A jet of seawater and fine air bubbles enters a skimmer's diffuser chamber off centre and has to leave it as a calm, even column. The plate that does this closes the chamber's tube, which is bored to 72 mm down to a ledge with a 70 mm opening; the plate rests there for good. From the tube's axis, the jet comes out of a 15 mm mouth 24 mm to one side, 12 mm under the ledge. Up to 1,000 L/h passes. To avoid choking the pump, the open area must be at least three times that of its 10 mm intake throat, so 240 mm² or more. It runs day and night, and 1,500 are needed a year.

Many equal holes spread over the whole face break up a one-sided jet. I rout the plate from 5 mm acrylic sheet, which cements to an acrylic tube.

- **Holes:** 31 of 4 mm, together 31 x 12.6 = 390 mm². That is five times the throat, so some can foul before the limit of three is reached. At 1,000 L/h the mean speed in them is 0.28 L/s over 390 mm², or 0.7 m/s.
- **Pattern:** one in the centre, then 6, 12 and 12 on radii of 10, 19.5 and 29 mm. At least 5.5 mm of sheet stays between neighbours.
- **Edge:** the outermost holes end 31 mm from the axis, 4 mm inside the ledge's opening, so the ledge covers none of them and cement is kept away.
- **Fit:** 71.8 mm across in the 72 mm bore, which leaves 0.2 mm for solvent cement between two machined faces.

CAD program (CadQuery, mm):

```python
"""Bubble plate."""

import cadquery as cq

PLATE = 5
CEMENT = 0.2  # play on a diameter between two machined faces, for solvent cement
BUBBLE_HOLE, BUBBLE_RINGS, BUBBLE_ANGLE = 4, [(0, 1), (10, 6), (19.5, 12), (29, 12)], 53
BUBBLE_SEAT = 72

plate = cq.Workplane("XY").circle((BUBBLE_SEAT - CEMENT) / 2).extrude(PLATE)
for radius, count in BUBBLE_RINGS:
    plate = (
        plate.faces(">Z")
        .workplane(origin=(0, 0, PLATE))
        .polarArray(radius, BUBBLE_ANGLE, 360, count)
        .hole(BUBBLE_HOLE)
    )

result = plate
```
